- Job: the lower friction face of a slipping brake disc on a motor shaft.
- It stands on the rear bearing's inner ring, 25 to 28.8 across, at z = 30 along the shaft.
- The steel disc lies on it at z = 34.
- The shaft is 25 mm; the fixed motor cover round it has a 31.2 mm opening up to z = 32.
- A spring clamps the stack with 500 N. The disc should slip at about 2.5 N m when it is caught with the rotor running.
- Dry, inside a closed joint; 150 needed a year.

The disc must slip on this ring without seizing, so it is phosphor bronze against the steel disc. It is turned from bar.

Its length follows from the stack: 4 mm, from the bearing to the disc. That lifts the disc 2 mm clear of the fixed cover. The outside is 30 mm, which leaves 0.6 mm to the cover's opening and still covers the bearing's inner ring. It overhangs that ring by 0.6 mm, so the bearing's shield must lie below the ring's face. The 25.1 mm bore slides over the shaft.

The face is about 212 mm², so 500 N presses with 2.4 MPa. With two friction faces at a mean radius of about 14 mm, slipping at 2.5 N m needs a friction of 2.5 / (2 × 500 × 0.014) = 0.18. That is plausible for dry metal faces, but must be tested.

The model, in build123d:

```python
"""Large brake spacer."""

from math import acos, sin, tan
from types import SimpleNamespace as Sizes
from build123d import *

PLAY = 0.05
BEARINGS = {6003: (17, 22.8, 35, 10), 6205: (25, 33.6, 52, 15), 6805: (25, 28.8, 37, 7), 6802: (15, 17.9, 24, 5),  # bore, inner ring, outside, width
            6703: (17, 19, 23, 4), 6700: (10, 11.8, 15, 4)}
LARGE = Sizes(
    name="Large", d=116, branch=112, blend=3, out=71, side=69.5, lip=4, rim=49, slant=11, top=82, cavity=108,
    flange=106, play=0.15, stretch=2.5, plate=6, hub=84, nose=-59.5, bolt=5, bolts=10, bolt_pcd=94, bolt_l=16, washer=(9, 1), keyhole=9.6, twist=14, key=(5, 10), key_angle=80,
    hat=True, ratio=101, gear=110, spline=(-59, -49), wave=(-56.5, -49), spline_d=85, cup=63, pilot=(66, 1.2), race=88,
    gear_screw=4, gear_screws=12, gear_pcd=102, gear_l=30, gear_head=-47, spline_screw=4, spline_screws=16, spline_pcd=75, spline_l=25,
    bearing=6805, seal=(33, 4), inner_seal=(22, 30, 4), front=-15, stator=(-8, 22), stator_d=85, rotor_d=51, ledge=26, cover_t=6, spigot=3,
    shaft=28.5, shaft_bore=19, tube=17, tube_bore=14, tube_bearing=6703, carrier=28, brake=(60, 50, 3), clip=(22.9, 1.2), post_r=46, post=25, cap_post=15, board=100, board_t=2.4, board_hole=16,
    duct=(48.5, 9), well=(30, 26), ribs=(20, 41, 10), phase=(33, 8), phase_wire=2.4, solenoid=(33, 16, 14), pin=5, collar=32, rated=140, peak=200, speed=150,
    plugs={"duct power": (27, 15), "duct data": (26, 65), "coax": (16, 100), "tube power": (25, 152), "tube data": (22, 200), "wrist power": (19, 325), "motor": (33, 285), "brake": (36, 105), "encoder": (36, 225)})
BRAKE_LIFT = 2


def outline(corners, radius=0, plane=Plane.XY):
    """A face from corners (x, y) or (x, y, radius)."""
    points, edges, ends = [Vector(c[0], c[1]) for c in corners], [], []
    for k, p in enumerate(points):
        r = corners[k][2] if len(corners[k]) > 2 else radius
        a, b = (points[k - 1] - p).normalized(), (points[(k + 1) % len(points)] - p).normalized()
        half = acos(max(-1, min(1, a.dot(b)))) / 2
        ends.append((p + a * r / tan(half), p + b * r / tan(half)))
        if r:
            edges.append(Edge.make_three_point_arc(ends[-1][0], p + (a + b).normalized() * (r / sin(half) - r), ends[-1][1]))
    edges += [Edge.make_line(p[1], q[0]) for p, q in zip(ends, ends[1:] + ends[:1]) if (p[1] - q[0]).length > 1e-6]
    face = Face(Wire(edges))
    return plane * (face if face.normal_at().Z > 0 else -face)


def lathe(corners):
    """A half section about z, from corners (radius, z) or (radius, z, chamfer)."""
    points = []
    for k, c in enumerate(corners):
        p = Vector(c[0], c[1])
        near = [(Vector(*corners[j % len(corners)][:2]) - p).normalized() for j in (k - 1, k + 1)]
        points += [p + way * c[2] for way in near] if len(c) > 2 else [p]
    return outline([(p.X, p.Y) for p in points], plane=Plane.XZ)


def ring(outside, inside, z0, z1, chamfer=0):
    edge = (chamfer,) if chamfer else ()
    return lathe([(inside / 2, z0), (outside / 2, z0, *edge), (outside / 2, z1, *edge), (inside / 2, z1)])


def cover_top(m):
    return m.ledge + m.cover_t


m = LARGE

bore, middle, _, width = BEARINGS[m.bearing]
with BuildPart() as p:
    revolve(ring(middle + 1.2, bore + 2 * PLAY, m.ledge - m.spigot + width, cover_top(m) + BRAKE_LIFT))

result = p.part
```
